- Job: carries a palletizing robot's wrist and load. Datum: elbow axis, mid-width; X toward the wrist, all pivots parallel.
- Elbow: two 70 mm stub shafts, one from each side, shoulders at ±100 mm. The lower arm's fork faces stand at ±105.
- Tail, X = −520: a drive rod on a 60 mm pin. Rod and washers need faces at ±42; the pin's 84 mm heads seat at ±72.
- Wrist, X = 1,350: two 45 mm pins, shoulders at ±72.
- A 17 mm cable bundle enters between the elbow shafts, is clamped twice inside, and leaves between the wrist pins.
- Buffers on the lower arm meet the underside about 305 mm behind and 245 mm ahead of the elbow.
- Load: 300 kg at the wrist; up to 12,200 N m about the elbow and 69 kN at the tail pin.
- Wet hall; 400 a year.

Stiffness rules here, not strength. I choose a hollow box in ductile iron, sand cast round a core, with 11 mm walls. It is 150 mm wide and tapers in height toward the wrist.

At X = 540, by the front windows, it is about 182 mm high, with a section modulus near 280,000 mm³. Peak torque leaves 7.3 kN m there, or 26 MPa. The static load bends the tip by roughly half a millimetre.

The core keeps the middle open for the cables: 72 mm between the elbow bosses and 52 mm between those at the tip. Two windows a side let a hand in, and the cable clamps pass through the front ones.

The tail is a fork whose inner faces are cut from behind, through the pin bores. Screws with dog points lock the pressed shafts and pins at elbow and tip. Tail, elbow and tip are milled together, the second side on a plug in the elbow, so the three axes stay parallel.

The part in CadQuery (millimetres):

```python
"""Upper arm."""

import math
import cadquery as cq

X = cq.Vector(1, 0, 0)
Z = cq.Vector(0, 0, 1)
UPPER_ARM = 1350
CRANK = 520
DRAFT, STOCK, LEAD_IN, PRINT = 1.5, 3, 1, 25
PITCH = {3: 0.5, 4: 0.7, 5: 0.8, 6: 1, 8: 1.25, 10: 1.5, 12: 1.75, 16: 2, 20: 2.5, 24: 3}
CLEAR = {3: 3.4, 4: 4.5, 5: 5.5, 6: 6.6, 8: 9, 10: 11, 12: 13.5, 16: 17.5, 20: 22, 24: 30}
BOTTOMING = 1.6  # pitches of plain hole under a bottoming tap, where the wall must stay closed
UPPER_EARTH = cq.Vector(490, 124, -52)
UPPER_EARTH_LEAN = 23
ROD_GAP, ROD_PIN_D, ROD_PIN_SEAT, ROD_PIN_RECESS = 42, 60, 72, 90
FORK_BOSS_R = 50
UPPER_ROWS = [(-430, 36, 104, -62, 62, 22), (-320, 44, 196, -70, 70, 24), (-190, 46, 304, -75, 75, 26), (-90, 46, 330, -75, 75, 26),
              (100, 60, 316, -75, 75, 26), (290, 84, 296, -75, 75, 26), (430, 84, 275, -75, 75, 26), (735, 40, 222, -75, 75, 26),
              (1030, 0, 160, -75, 75, 26), (1220, -29, 104, -75, 75, 24), (UPPER_ARM, -48, 55, -64, 64, 22)]
UPPER_WALL, UPPER_ROOM = 11, (-340, 1300)
UPPER_SADDLE = [(0, 0, 88), (205, -50, -118), (275, 100, 18), (-315, 150, 22), (-CRANK, 0, 66), (-380, -68, -85), (-165, -68, -85)]
SADDLE_ROOM = [(-398, 68, 26), (90, 72, 26), (90, 84, 26), (-290, 120, 26)]
SADDLE_HALF, UPPER_HUB_FACE, ELBOW_SLOT = 97, 100, 36
ELBOW_OPENING = [(-110, -120, 30), (170, -120, 30), (170, 100, 30), (-110, 100, 30)]
TAIL_OPENING = [(-610, -110, 16), (-350, -110, 16), (-350, 4, 16), (-424, 52, -22), (-466, 130, 16), (-610, 130, 16)]
WINDOWS, WINDOW_R = [((-22, 234), (165, 214)), ((458, 180), (625, 158))], 30
TIP_R, TIP_FACE, TIP_SLOT, TIP_SLOT_FROM = 60, 72, 26, 1225
UPPER_CLAMPS, UPPER_PAD = [(364, 194), (1150, 54)], 79
TIP_BOSSES, TIP_BOSS_R = [(1205, 16), (1205, 66)], 16  # on the left, tapped for a hose bracket
SADDLE_PAD, SADDLE_BOSS_R = (90, 36, 12, -205, 75), 18
BEARING_30214_BORE = 70
PIN_SHANK = 45
WRIST_PIN_DEPTH = 44
LOCK_GROOVE = (8, 4)
LOCK_SCREW = (10, 25)
CLAMP_SCREWS = 40


def toward(angle):
    return cq.Vector(math.cos(math.radians(angle)), math.sin(math.radians(angle)), 0)


def facing(at, way):
    """A plane at a point, with its normal along way."""
    return cq.Plane(at, Z.cross(way) if abs(way.z) < 0.5 else X, way)


def group(solids):
    return cq.Workplane("XY").newObject(solids)


def oblong(width, height, radius, x=0, y=0):
    return [(x + i * (width / 2 - radius), y + j * (height / 2 - radius), radius) for i, j in ((-1, -1), (1, -1), (1, 1), (-1, 1))]


def belt(sheet, rounds, inset=0.0):
    """The outline of lines and arcs that runs anticlockwise round circles (x, y, radius)."""
    spans = []
    for (ax, ay, ar), (bx, by, br) in zip(rounds, rounds[1:] + rounds[:1]):
        normal = math.atan2(by - ay, bx - ax) - math.acos((ar - br) / math.hypot(bx - ax, by - ay))
        u, v = math.cos(normal), math.sin(normal)
        spans.append(((ax + u * (ar - inset), ay + v * (ar - inset)), (bx + u * (br - inset), by + v * (br - inset))))
    sheet = sheet.moveTo(*spans[0][0])
    for (_, end), (onward, _) in zip(spans, spans[1:] + spans[:1]):
        sheet = sheet.lineTo(*end)
        if math.dist(end, onward) > 1e-4:
            sheet = sheet.tangentArcPoint(onward, relative=False)
    return sheet.close().val()


def slab(rounds, z0, z1, edge=0, parting=0.0, draft=DRAFT):
    """A cast plate from z0 to z1, widest toward the parting, with its lower and upper edges rounded."""
    widest = min(max(parting, z0), z1)
    slope = math.tan(math.radians(draft))
    sections = [belt(cq.Workplane("XY", origin=(0, 0, z)), rounds, abs(z - widest) * slope) for z in sorted({z0, widest, z1})]
    plate = cq.Workplane(obj=cq.Solid.makeLoft(sections, True))
    if edge:
        plate = plate.edges("<Z").fillet(edge).edges(">Z").fillet(edge)
    return plate.val()


def spun(points):
    """A body of revolution about Z, through (r, z)."""
    return cq.Workplane("XZ").polyline(points).close().revolve(360, (0, 0, 0), (0, 1, 0))


def boss(x, y, radius, z0, z1, edge=0, parting=0.0, draft=DRAFT):
    """A round cast boss, or the core of a cast hole, widest toward the parting."""
    widest = min(max(parting, z0), z1)
    rim = [(radius - abs(z - widest) * math.tan(math.radians(draft)), z) for z in sorted({z0, widest, z1})]
    body = spun([(0, z0), *rim, (0, z1)])
    if edge and z0 != widest:
        body = body.edges("<Z").fillet(edge)
    if edge and z1 != widest:
        body = body.edges(">Z").fillet(edge)
    return body.translate((x, y, 0)).val()


def row_at(rows, x):
    """A beam's row at any x, on curves that pass through the given rows and never overshoot them."""
    rates = [[(v - u) / (b[0] - a[0]) for u, v in zip(a, b)] for a, b in zip(rows, rows[1:])]
    slopes = [rates[0], *([2 * p * q / (p + q) if p * q > 0 else 0 for p, q in zip(a, b)] for a, b in zip(rates, rates[1:])), rates[-1]]
    k = min(max(sum(r[0] <= x for r in rows) - 1, 0), len(rows) - 2)
    h = rows[k + 1][0] - rows[k][0]
    t = (x - rows[k][0]) / h
    return [(1 + 2 * t) * (1 - t) ** 2 * a + t * (1 - t) ** 2 * h * p + t * t * (3 - 2 * t) * b + t * t * (t - 1) * h * q
            for a, b, p, q in zip(rows[k], rows[k + 1], slopes[k], slopes[k + 1])]


def beam(rows, wall=0, span=None, stations=25):
    """A cast beam lofted along X through rounded, drafted sections; with a wall, the room inside it."""
    first, last = span or (rows[0][0], rows[-1][0])
    slope, sections = math.tan(math.radians(2 * DRAFT)), []
    for k in range(stations):
        x, y0, y1, z0, z1, r = row_at(rows, first + (last - first) * k / (stations - 1))
        y0, y1, z0, z1, r = y0 + wall, y1 - wall, z0 + wall, z1 - wall, r - wall
        up, down = r + z1 * slope, r - z0 * slope
        rounds = [(y1, 0, 0), (y1 - up, z1 - r, r), (y0 + up, z1 - r, r), (y0, 0, 0), (y0 + down, z0 + r, r), (y1 - down, z0 + r, r)]
        sections.append(belt(cq.Workplane("YZ", origin=(x, 0, 0)), rounds))
    return cq.Solid.makeLoft(sections)


def cutter(points, at, way):
    """A turned cutter that stands at a point and opens toward way."""
    return spun(points).val().moved(cq.Location(facing(cq.Vector(at), way)))


def recess(way, at, d, top, floor):
    return cutter([(0, floor), (d / 2, floor), (d / 2, top), (0, top)], at, way)


def faced(way, at, d, level):
    return recess(way, at, d, level + STOCK + 1, level)


def bored(way, at, d, top, floor):
    """A bore with a lead-in at its top."""
    r = d / 2
    return cutter([(0, floor), (r, floor), (r, top - LEAD_IN), (r + LEAD_IN, top), (r + LEAD_IN, top + 1), (0, top + 1)], at, way)


def drilled(way, points, d, depth, flat=False):
    """Holes that open toward way at these points."""
    r, tip = d / 2, 0 if flat else d / 2 * math.tan(math.radians(31))
    return [cutter([(0, -depth - tip), (r, -depth), (r, STOCK), (0, STOCK)], p, way) for p in points]


def tapped(way, points, size, thread, spare=3):
    """Tapped holes, drilled some spare pitches deeper than their thread."""
    pitch = PITCH[size]
    r, depth = round(size - pitch + 0.01, 1) / 2, thread + spare * pitch
    tip = r * math.tan(math.radians(31))
    outline = [(0, -depth - tip), (r, -depth), (r, -thread), (size / 2, -thread), (size / 2, STOCK), (0, STOCK)]
    return [cutter(outline, p, way) for p in points]


def lock_seat(centre, way, shank=PIN_SHANK):
    """Where the dog of a lock screw stands, on the floor of a shank's groove, and the way it faces."""
    return centre + way * (shank / 2 - LOCK_GROOVE[1]), way


def lock_holes(seats, wall):
    """The lock screws' tapped holes, from so far above the groove's floor."""
    return [hole for foot, way in seats for hole in tapped(way, [foot + way * wall], LOCK_SCREW[0], wall, spare=BOTTOMING)]


ORIGIN = cq.Vector(0, 0, 0)
BOTH = (1, -1)
WRIST = X * UPPER_ARM
TAIL = X * -CRANK


def rod_fork_seats(outside):
    """Recesses for the heads of the drive rod's pin, its bore through both ears, and the faces on which the thrust washers run."""
    return [seat for way in (Z, -Z) for seat in (
        recess(way, TAIL, ROD_PIN_RECESS, outside + 2, ROD_PIN_SEAT),
        bored(way, TAIL, ROD_PIN_D, ROD_PIN_SEAT, ROD_GAP - STOCK - 1),
        recess(way, TAIL, 2 * FORK_BOSS_R + 2, ROD_GAP, ROD_GAP - STOCK - 1))]


def rod_fork_room(opening, outside):
    """The core of a fork. It leaves a boss on each ear, whose slope leads the rod in."""
    bosses = [boss(-CRANK, 0, FORK_BOSS_R + 2 * STOCK, *sorted((side * (ROD_GAP - STOCK), side * (ROD_GAP + 2 * STOCK))),
                   parting=side * outside, draft=45) for side in BOTH]
    return (
        cq.Workplane(obj=slab(opening, -ROD_GAP - STOCK, ROD_GAP + STOCK, 6))
        .cut(group(bosses), clean=False)
        .union(group([boss(-CRANK, 0, 27, -outside, outside)]))
    )


UPPER_TOOLING = [(-130, 126), (-315, 146), (1100, 64)]  # hold the casting on the machine
UPPER_SEATS = [
    *[seat for way in (Z, -Z) for seat in (
        faced(way, ORIGIN, 146, UPPER_HUB_FACE), bored(way, ORIGIN, BEARING_30214_BORE, UPPER_HUB_FACE, ELBOW_SLOT - 1),
        faced(way, WRIST, 2 * TIP_R + 6, TIP_FACE), bored(way, WRIST, PIN_SHANK, TIP_FACE, TIP_SLOT - 1))],
    *rod_fork_seats(SADDLE_HALF),
]
UPPER_CLAMP_SCREWS = [(x, y + side * CLAMP_SCREWS / 2) for x, y in UPPER_CLAMPS for side in BOTH]
STUB_DEPTH = UPPER_HUB_FACE - ELBOW_SLOT - 2
ELBOW_LOCKS = [lock_seat(Z * (side * (UPPER_HUB_FACE - STUB_DEPTH / 2)), toward(-25), BEARING_30214_BORE) for side in BOTH]
TIP_LOCKS = [lock_seat(WRIST + Z * (side * (TIP_FACE - WRIST_PIN_DEPTH / 2)), toward(60)) for side in BOTH]
UPPER_EARTH_WAY = cq.Vector(0, math.sin(math.radians(UPPER_EARTH_LEAN)), math.cos(math.radians(UPPER_EARTH_LEAN)))  # it faces the opposite window
UPPER_HOLES = [
    *[h for side in BOTH for x, y in UPPER_TOOLING for h in drilled(Z * side, [(x, y, side * (UPPER_HUB_FACE if x < 0 else 75))], 9, 51)],
    *[h for foot, way in ELBOW_LOCKS for h in drilled(way, [foot + way * 64], CLEAR[10], 34, flat=True)],
    *lock_holes(ELBOW_LOCKS, 30), *lock_holes(TIP_LOCKS, 42),
    *tapped(UPPER_EARTH_WAY, [UPPER_EARTH], 6, 13, spare=BOTTOMING),
    *drilled(-Z, [(x, y, -UPPER_PAD) for x, y in UPPER_CLAMP_SCREWS], CLEAR[6], 18),
    *tapped(Z, [(x, y, UPPER_PAD) for x, y in UPPER_CLAMP_SCREWS], 12, 19),
    *tapped(-Z, [(x, y, -UPPER_PAD) for x, y in TIP_BOSSES], 8, 18),
]

pads = [slab(oblong(50, 88, 22, x, y), *sorted((side * 70, side * UPPER_PAD)), draft=30) for x, y in UPPER_CLAMPS for side in BOTH]
pads += [slab(oblong(*SADDLE_PAD), -UPPER_HUB_FACE, UPPER_HUB_FACE, 2)]
pads += [boss(x, y, SADDLE_BOSS_R + 3, -UPPER_HUB_FACE, UPPER_HUB_FACE, 2) for x, y in UPPER_TOOLING[:2]]
pads += [boss(x, y, TIP_BOSS_R, -UPPER_PAD, -66, 2, -66, 8) for x, y in TIP_BOSSES]
flares = [slab([(*a, WINDOW_R + 11), (*b, WINDOW_R + 11)], *sorted((side * 58, side * 80)), parting=side * 80, draft=30)
          for a, b in WINDOWS for side in BOTH]
skin = (
    cq.Workplane(obj=beam(UPPER_ROWS, stations=33))
    .union(group([
        slab(UPPER_SADDLE, -SADDLE_HALF, SADDLE_HALF, 12),
        boss(0, 0, 72, -UPPER_HUB_FACE - STOCK, UPPER_HUB_FACE + STOCK),
        boss(UPPER_ARM, 0, TIP_R, -TIP_FACE - STOCK, TIP_FACE + STOCK, 6),
        *pads,
    ]))
    .cut(group(flares), clean=False)
)

room = (
    cq.Workplane(obj=beam(UPPER_ROWS, UPPER_WALL, UPPER_ROOM))
    .union(group([slab(SADDLE_ROOM, 14 - SADDLE_HALF, SADDLE_HALF - 14, 12)]))
    .cut(group([
        boss(0, 0, 66, -110, 110),
        boss(UPPER_ARM, 0, TIP_R - 6, -110, 110),
        boss(0, 0, 12, -24, 0).moved(cq.Location(facing(UPPER_EARTH, UPPER_EARTH_WAY))),
    ]), clean=False)
    .union(group([
        slab(ELBOW_OPENING, -ELBOW_SLOT, ELBOW_SLOT, 24),
        slab(oblong(220, 260, 24, TIP_SLOT_FROM + 110, 20), -TIP_SLOT, TIP_SLOT, 20),
        boss(0, 0, 33, -UPPER_HUB_FACE - PRINT, UPPER_HUB_FACE + PRINT),
        boss(UPPER_ARM, 0, 20, -TIP_FACE - PRINT, TIP_FACE + PRINT),
    ]))
)
fork_room = rod_fork_room(TAIL_OPENING, SADDLE_HALF + PRINT)

result = (
    skin
    .cut(group([room.val(), fork_room.val()]), clean=False)
    .cut(group(UPPER_SEATS), clean=False)
    .cut(group(UPPER_HOLES))
)
```
